Needed 240,000 times a year: a folding blade for a two-bladed drone rotor, 1,372 mm in diameter, that turns clockwise seen from above. It pivots on a fixed 12 mm steel sleeve 35 mm from the rotor axis, between two plastic washers of 28 mm diameter that leave 12 mm of height for its root (a wave washer behind one of them gives way if the root is a little thicker), and must swing 110° either way without touching a post 11 mm thick that stands 46 mm from the pivot. At 2,100 rpm it gives 105 N of lift; it flies in sun and pesticide mist, and meets twigs now and then.

At this volume a moulded blade is the sensible one, and PA6-GF30 gives the stiffness. The blade comes to about 0.23 kg with its centre 309 mm from the rotor axis, so at 2,100 rpm (220 rad/s) it pulls with 0.23 x 0.309 x 220² = 3.4 kN. The narrowest section, some 143 mm² near the root, sees 24 MPa from that pull.

The chord grows to 96 mm at 185 mm from the pivot and falls to 32 mm at the tip. Pitch drops from 19° to 7° outward, as the speed rises. Each section is thickest a quarter of the way back, under the lift, so the load hardly twists it. Thickness runs from 6.7 mm to 2.5 mm at the tip.

The root is a 32 mm eye, 12 mm high, with a 12.2 mm hole. Blind cores from both faces keep that lump from sinking as it cools.

The part in build123d (millimetres):

```python
"""Blade CW."""

import math
from build123d import *

Z = Vector(0, 0, 1)
CUT = Mode.SUBTRACT
BOTH = (1, -1)
ROTOR_D = 1372
BLADE_PIVOT = 35
BLADE_EYE_D = 32
BLADE_ROOT_T = 12
SLEEVE_D = 12
BLADE_ROWS = [  # from the pivot, leading edge, trailing edge, thickness, pitch angle, rise
    (8, 13, -13, 6.5, 0, 0), (35, 14, -15, 6.5, 4, 0), (75, 22, -34, 6.7, 15, 1), (125, 30, -58, 6.7, 19, 3), (185, 32, -64, 6.7, 17, 6), (265, 30, -58, 6.6, 14, 10),
    (355, 27, -49, 6.2, 12, 16), (450, 23, -39, 5.2, 10, 23), (530, 19, -32, 4.3, 8.5, 29), (590, 15, -27, 3.5, 7.5, 34.5), (630, 11.5, -24.5, 2.9, 7, 38),
    (ROTOR_D / 2 - BLADE_PIVOT, 9, -23, 2.5, 7, 40)]
BLADE_SECTION = [(0, 0), (0.06, 0.8), (0.24, 1), (0.5, 0.66), (0.78, 0.22), (1, 0)]  # shares of chord and thickness: thickest under the lift, so that it hardly twists


def sin(degrees):
    return math.sin(math.radians(degrees))


def cos(degrees):
    return math.cos(math.radians(degrees))


def tan(degrees):
    return math.tan(math.radians(degrees))


def above_and_below(half):
    return [*half, *((p[0], -p[1], *p[2:]) for p in reversed(half))]


def circle_of(count, radius, start=0):
    return [(radius * cos(start + 360 * k / count), radius * sin(start + 360 * k / count)) for k in range(count)]


def corner(before, at, after, radius):
    """Start, middle and end of the arc that rounds a corner."""
    u, v = (before - at).normalized(), (after - at).normalized()
    half = math.acos(u.dot(v)) / 2
    return at + u * (radius / math.tan(half)), at + (u + v).normalized() * (radius / math.sin(half) - radius), at + v * (radius / math.tan(half))


def sketch(points, height=0, r=0, inset=0, axis="z", least_r=0.3):
    """A polygon across an axis, its corners rounded by r (or by a point's third number), its sides moved in by inset (one number, or one a side)."""
    n, flat = len(points), [Vector(p[0], p[1]) for p in points]
    turn = math.copysign(1, sum(flat[k - 1].cross(flat[k]).Z for k in range(n)))
    insets = inset if isinstance(inset, list) else [inset] * n
    normals = [Z.cross(flat[(k + 1) % n] - flat[k]).normalized() * turn for k in range(n)]
    moved, radii = [], []
    for k in range(n):
        a, b, da, db = normals[k - 1], normals[k], insets[k - 1], insets[k]
        bend, radius = a.cross(b).Z, points[k][2] if len(points[k]) > 2 else r
        p = flat[k] + Vector(da * b.Y - db * a.Y, db * a.X - da * b.X) / bend
        moved.append({"z": Vector(p.X, p.Y, height), "y": Vector(p.X, height, p.Y), "x": Vector(height, p.X, p.Y)}[axis])
        radii.append(radius and max(radius - min(da, db) * math.copysign(1, bend * turn), least_r))
    arcs = [corner(moved[k - 1], moved[k], moved[(k + 1) % n], radii[k]) if radii[k] else (moved[k],) for k in range(n)]
    edges = []
    for k in range(n):
        edges += [Edge.make_three_point_arc(*arcs[k])] if radii[k] else []
        edges += [Edge.make_line(arcs[k][-1], arcs[(k + 1) % n][0])]
    return Face(Wire(edges))


def block(points, start, end, r=0, draft=0, inset=0, axis="z", least_r=0.3):
    """A sketch drawn from start to end along an axis, leaning in by the draft."""
    insets, drafts = (v if isinstance(v, list) else [v] * len(points) for v in (inset, draft))
    far = [i + abs(end - start) * tan(d) for i, d in zip(insets, drafts)]
    return Solid.make_loft([sketch(points, h, r, i, axis, least_r).outer_wire() for h, i in ((start, insets), (end, far))], ruled=True)


def rod(at, along, d, length, draft=0):
    plane = Plane(Vector(at), z_dir=Vector(along))
    return Solid.make_cone(d / 2, d / 2 - length * tan(draft), length, plane) if draft else Solid.make_cylinder(d / 2, length, plane)


def blade_line(row, hand, skin):
    """Points from the leading to the trailing edge, on the upper skin (1), the camber line (0) or the lower skin (-1)."""
    x, lead, trail, thick, pitch, rise = row
    land = max(1.1, 5 - pitch / 2) if x < 100 else 1.1
    line = []
    for t, full in BLADE_SECTION:
        y = lead + (trail - lead) * t
        camber = (lead - trail) * pitch / 100 * t * (1 - t)
        line.append(Vector(x, hand * y, rise + y * tan(pitch) + camber + skin * (land + (thick - land) * full) / 2))
    return line


def blade_curve(row, hand, skin):
    return Edge.make_spline(blade_line(row, hand, skin), parameters=[0, 0.14, 0.36, 0.58, 0.81, 1])


def blade_vane(hand):
    """Twisted and cambered; hand 1 turns counter-clockwise, seen from above."""
    sections = []
    for row in BLADE_ROWS:
        upper, lower = (blade_curve(row, hand, skin) for skin in BOTH)
        sections.append(Face(Wire([upper, Edge.make_line(upper @ 1, lower @ 1), lower, Edge.make_line(lower @ 0, upper @ 0)])))
    with BuildPart() as vane:
        loft(sections)
    return vane.part


hand = -1

with BuildPart() as part:
    add(blade_vane(hand))
    add([rod((0, 0, 0), Z * side, BLADE_EYE_D, BLADE_ROOT_T / 2, 2) for side in BOTH])
    cored = [rod((x, y, side * BLADE_ROOT_T / 2), Z * -side, 4.4, 4.5, 2) for x, y in circle_of(10, 11)[2:-1] for side in BOTH]
    cored += [block(above_and_below([(8.6, 2.6), (6.4, 6.2), (10.2, 9.8), (13.6, 4)])[::-1], side * BLADE_ROOT_T / 2, side * 1.5, 1.2, 2) for side in BOTH]
    add([rod((0, 0, -10), Z, SLEEVE_D + 0.2, 20), *cored], mode=CUT)

result = part.part
```
